Until a pump is fitted, one side port of an ultra-high-vacuum chamber needs a plain cover. It will come off and go back on, each time with a new gasket.

- The port is a CF63 knife-edge face on a flat 106 across: recess 82.5, knife tip on 77.2. The cover is 114 outside, the standard size.
- The copper gasket is 2 thick; each knife should bite 0.3.
- Eight bolts on a 92.2 circle, 5/16-24 × 31.75, on 1.6 washers. The port's threads are 14.2 deep, and at least one diameter (7.9) should be engaged.
- Air presses with about 470 N; bolts are tightened to 21.7 N m.
- Bake at 120 °C. The joint must be testable with helium from outside.
- 50 a year.

Air pressure hardly matters here: 1.24 × 0.1 × (38.6/16.3)² gives 0.7 MPa. The bolts set the thickness. With a 0.1 gap between the faces, anything under 15.9 lets them run past the end of the thread, and anything over 22.1 engages too little. I choose 17.5, which leaves 12.5 of engagement.

The blank is turned from a disc of 304L, hard enough to press into copper again and again. The knife tip lies 0.65 below the face, so the face protects it when the cover is put down. It slopes 20° on the air side and 60° on the vacuum side.

The bolt holes are 8.4. Two radial grooves, 2 wide and 0.6 deep, run from the rim into the recess between bolts and carry helium to the gasket. They stay shallower than the knife tip, so the cutter cannot nick it.

The model, in FreeCAD:

```python
"""Large blank."""

import math

import FreeCAD as App
import Part
from FreeCAD import Vector

# CF63
D, THICK = 114, 17.5
CIRCLE, BOLTS = 92.2, 8
CLEAR = 8.4  # 5/16-24
WALL, TIP = 82.5, 77.2
KNIFE_DEPTH, RECESS_DEPTH = 0.65, 1.2
KNIFE_SLOPE, KNIFE_STEEP = 20, 60  # air side and vacuum side, from the face
KNIFE_ROOT = 0.5  # flat between the air side and the recess wall
FLANGE_CHAMFER = 0.5
MARK_W, MARK_DEPTH = 1.2, 0.35  # vee groove round the rim
LEAK_GROOVE_W, LEAK_GROOVE_DEPTH = 2, 0.6  # for the helium probe; its cutter stays above the knife tip
AXIS = Vector(0, 0, 1)


def ring(*points):
    """A closed outline of (radius, height), revolved about Z."""
    outline = [Vector(r, 0, z) for r, z in points]
    face = Part.Face(Part.makePolygon(outline + outline[:1]))
    return face.revolve(Vector(0, 0, 0), AXIS, 360)


def knife_profile():
    """A gasket recess with its knife edge, as (radius, depth below the face)."""
    wall, tip = WALL / 2, TIP / 2
    at_wall = KNIFE_DEPTH + (wall - KNIFE_ROOT - tip) * math.tan(math.radians(KNIFE_SLOPE))
    foot = tip - (RECESS_DEPTH - KNIFE_DEPTH) / math.tan(math.radians(KNIFE_STEEP))
    return [(0, 0), (wall, 0), (wall, at_wall), (wall - KNIFE_ROOT, at_wall), (tip, KNIFE_DEPTH), (foot, RECESS_DEPTH), (0, RECESS_DEPTH)]


def leak_groove(angle):
    """A round-ended groove from the recess wall out past the rim."""
    inner, outer, half = WALL / 2, D / 2 + 5, LEAK_GROOVE_W / 2
    sides = Part.makePolygon([Vector(inner, half, 0), Vector(outer, half, 0), Vector(outer, -half, 0), Vector(inner, -half, 0)])
    end = Part.Arc(Vector(inner, -half, 0), Vector(inner - half, 0, 0), Vector(inner, half, 0)).toShape()
    groove = Part.Face(Part.Wire(sides.Edges + [end])).extrude(Vector(0, 0, LEAK_GROOVE_DEPTH))
    return groove.rotated(Vector(0, 0, 0), AXIS, angle)


rim, middle = D / 2, THICK / 2
flange = Part.makeCylinder(rim, THICK)
flange = flange.makeChamfer(FLANGE_CHAMFER, [e for e in flange.Edges if isinstance(e.Curve, Part.Circle)])
flange = flange.cut(ring((rim, middle - MARK_W / 2), (rim, middle + MARK_W / 2), (rim - MARK_DEPTH, middle)))
flange = flange.cut(ring(*knife_profile()))

for i in range(BOLTS):
    angle = math.radians(i * 360 / BOLTS)
    place = Vector(CIRCLE / 2 * math.cos(angle), CIRCLE / 2 * math.sin(angle), -1)
    flange = flange.cut(Part.makeCylinder(CLEAR / 2, THICK + 2, place))

for angle in (180 / BOLTS, 180 / BOLTS + 180):
    flange = flange.cut(leak_groove(angle))

result = flange
Part.show(result)
```
